The base carries a benchtop rotary evaporator. Datum in mm: x from the centre plane, y backward, z up from the bench.
- Rubber feet, 32 across and 7 high, M4.
- Two 16 mm guide rods at (±48, 221), each held by an M8 screw from below; together they bring 22 N·m.
- Gas spring, M6 at (0, 221), pushing down with 175 N.
- Column on z = 28: M5 from below at (±60, 138), (±55, 252).
- Console on z = 28, 144 wide: 3.5 screws from below at (±36, −170), (±36, 125.5).
- Winch: M4 at (16, 157), (16, 202), pulling up with 120 N.
- Mains parts inside the console on z = 36, clear of spills: M4 at (−26, 99), (25, 62), (−5, 60), (35, −3.75), (35, 43.75); M3 at (±55, −90), (±55, −30), and from below at (0, −120), (0, −40). The screw at (−5, 60) is the protective earth and must also earth the casting.
- A separate bath, 240 square, on the bench at (205, 9), turned 10° clockwise.
- 2,000 a year.

Many screw points at two levels, and a shape that has to go round the bath, suit one die casting in A380 at 2,000 a year. The wall is 3.5 mm. Ribs run lengthwise through both rod seats and crosswise at six places; they thicken from 1.8 mm at the lower edge toward the deck, so they draw from the die.

The rods are the main load. Each brings 11 N·m into a socket 14 mm deep, roughly 1.2 kN sideways over an effective 9 mm. The sockets sit in bosses 25 mm across and are cast undersize, then machined to 16 mm in one set-up with the screw holes, which keeps the rods parallel.

Two toes reach round the bath to about x = 216 and put feet at x = 188; three more feet stand along the left edge. A plinth 8 mm above the deck carries the mains parts, so a spill runs round it. Powder coating protects the casting; it is masked off the rod sockets, the threads and the seat round (−5, 60), where the earth needs bare metal.

The part in FreeCAD (millimetres):

```python
"""Base."""

import math
import FreeCAD as App
import Part
from FreeCAD import Vector

FOOT_H, DECK, BASE_WALL, PAD, SOCKET_DEPTH = 7, 28, 3.5, 6.5, 14
BASE_PLAN = [(-83, -189, 18), (70, -196, 500), (217, -166, 14), (214, -122, 14), (76, -100, 70),
             (76, 140, 60), (214, 162, 14), (217, 204, 14), (90, 273, 40), (-83, 273, 18)]  # rear toe
BASE_RIBS, RIB_ENDS = [-135, -65, 20, 172, 213, 229], [(187, 215), (158, 231)]  # bosses fill the sharp corners where ribs meet the rear toe
BAY, BAY_PLAN = DECK + 8, [(-63, -150, 8), (63, -150, 8), (63, 56, 8), (42, 56, 5), (42, 113, 8), (-63, 113, 8)]
BASE_FEET = [(-67, -165), (188, -147), (188, 185), (-67, 60), (-67, 255)]
CONSOLE_SCREWS = [(x, y) for y in (-170, 125.5) for x in (-36, 36)]
BOARD_AT = (0, -65, BAY + 45)
BOARD_HOLES = [(x, y) for x in (-55, 55) for y in (-25, 35)]
SUPPLY_AT = (0, -80)
SUPPLY_SCREWS = [(0, -40), (0, 40)]
RELAY_AT, RELAY_SCREWS = (35, 20), [(0, -23.75), (0, 23.75)]
CHASSIS_SCREWS = [(-26, 99), (25, 62)]
EARTH = (-5, 60)
ROD_X = 48
ROD_Y = 221
ROD_D = 16
RODS = [(-ROD_X, ROD_Y), (ROD_X, ROD_Y)]
COLUMN_SCREWS = [(-60, 138), (60, 138), (-55, 252), (55, 252)]
WINCH_SCREWS = [(16, 157), (16, 202)]


def rods(places, d, start, end, draft=0):
    """Round bosses or holes, d across at their start and narrowing by the draft."""
    height, way = abs(end - start), Vector(0, 0, end - start)
    if not draft:
        return [Part.makeCylinder(d / 2, height, Vector(x, y, start), way) for x, y in places]
    tip = d / 2 - height * math.tan(math.radians(draft))
    return [Part.makeCone(d / 2, tip, height, Vector(x, y, start), way) for x, y in places]


def prism(points, inset, start, end, draft, rounding):
    """A solid from one height up to another, narrowing by the draft, with its top edges rounded.
    The plan runs counterclockwise through points (x, y, corner radius) and is moved in by the inset."""
    levels = [(inset, start), (inset + (end - start) * math.tan(math.radians(draft)), end)]
    corners, faces = [], []
    for a, p, b in zip(points[-1:] + points[:-1], points, points[1:] + points[:1]):
        heading = math.atan2(p[1] - a[1], p[0] - a[0])
        turn = math.atan2(b[1] - p[1], b[0] - p[0]) - heading
        turn = (turn + math.pi) % (2 * math.pi) - math.pi
        r = math.copysign(p[2], turn)  # negative in an inside corner
        back = r * math.tan(turn / 2)
        centre = Vector(p[0] - back * math.cos(heading) - r * math.sin(heading),
                        p[1] - back * math.sin(heading) + r * math.cos(heading), 0)
        low, high = [[centre + Vector((r - i) * math.sin(h), -(r - i) * math.cos(h), z)
                      for h in (heading, heading + turn / 2, heading + turn)] for i, z in levels]
        corners.append((low, high))
        slope = Part.LineSegment(low[0], high[0]).toShape()
        faces.append(slope.revolve(centre, Vector(0, 0, math.copysign(1, turn)), math.degrees(abs(turn))))
    for (low, high), (next_low, next_high) in zip(corners, corners[1:] + corners[:1]):
        faces.append(Part.Face(Part.makePolygon([low[2], next_low[0], next_high[0], high[2], low[2]])))
    for ring in zip(*corners):
        edges = []
        for arc, following in zip(ring, ring[1:] + ring[:1]):
            edges += [Part.Arc(*arc).toShape(), Part.LineSegment(arc[2], following[0]).toShape()]
        faces.append(Part.Face(Part.Wire(edges)))
    solid = Part.makeSolid(Part.makeShell(faces))
    return solid.makeFillet(rounding, [e for e in solid.Edges if e.CenterOfMass.z > end - 0.01])


def moved(points, by):
    return [(x + by[0], y + by[1]) for x, y in points]


BASE_TAPPED = {(3, BAY): moved(BOARD_HOLES, BOARD_AT), (4, BAY): CHASSIS_SCREWS + [EARTH] + moved(RELAY_SCREWS, RELAY_AT),
               (4, DECK): WINCH_SCREWS, (6, DECK): [(0, ROD_Y)]}
BASE_DRILLED = {3.4: moved(SUPPLY_SCREWS, SUPPLY_AT), 9: RODS}


def plinth(inset):
    return prism(BAY_PLAN, inset, DECK - inset - 1, BAY - inset, 4, 1.5)


def base_casting():
    under = DECK - BASE_WALL
    room = prism(BASE_PLAN, BASE_WALL, FOOT_H, under, 1.5, 2)
    room = room.fuse(plinth(BASE_WALL)).removeSplitter()
    section = [(-0.9, FOOT_H + 2), (0.9, FOOT_H + 2), (1.9, BAY), (-1.9, BAY), (-0.9, FOOT_H + 2)]
    rib = Part.Face(Part.makePolygon([Vector(x, -300, z) for x, z in section])).extrude(Vector(0, 600, 0))
    across = rib.rotated(Vector(0, 0, 0), Vector(0, 0, 1), 90)
    for x, _ in RODS:
        room = room.cut(rib.translated(Vector(x, 0, 0)))
    for y in BASE_RIBS:
        room = room.cut(across.translated(Vector(0, y, 0)))
    room = room.cut(rods(RODS, ROD_D + 9, DECK, FOOT_H + 2, draft=2))
    room = room.cut(rods(RIB_ENDS, 10, DECK, FOOT_H + 2, draft=2))
    for (_, level), holes in BASE_TAPPED.items():
        room = room.cut(rods(holes, 12, level - BASE_WALL, level - PAD, draft=10))
    room = room.cut(rods(BASE_FEET, 9.5, under, FOOT_H, draft=1.5)).removeSplitter()

    casting = prism(BASE_PLAN, 0, FOOT_H, DECK, 1, 4)
    casting = casting.fuse(plinth(0)).removeSplitter()
    casting = casting.cut(room)
    casting = casting.cut(rods(RODS, ROD_D - 1, DECK, DECK - SOCKET_DEPTH + 0.5, draft=2))
    for d, places in ((4.2, CONSOLE_SCREWS), (5.7, COLUMN_SCREWS)):
        casting = casting.cut(rods(places, d, DECK, under, draft=2))
    return casting.removeSplitter()


base = base_casting()
for d, holes in [*((d, holes) for (d, _), holes in BASE_TAPPED.items()), *BASE_DRILLED.items()]:
    base = base.cut(rods(holes, d, FOOT_H, BAY))
base = base.cut(rods(RODS, ROD_D, DECK - SOCKET_DEPTH, DECK))
base = base.cut(rods(BASE_FEET, 4, FOOT_H, FOOT_H + 10))

result = base.removeSplitter()
Part.show(result)
```
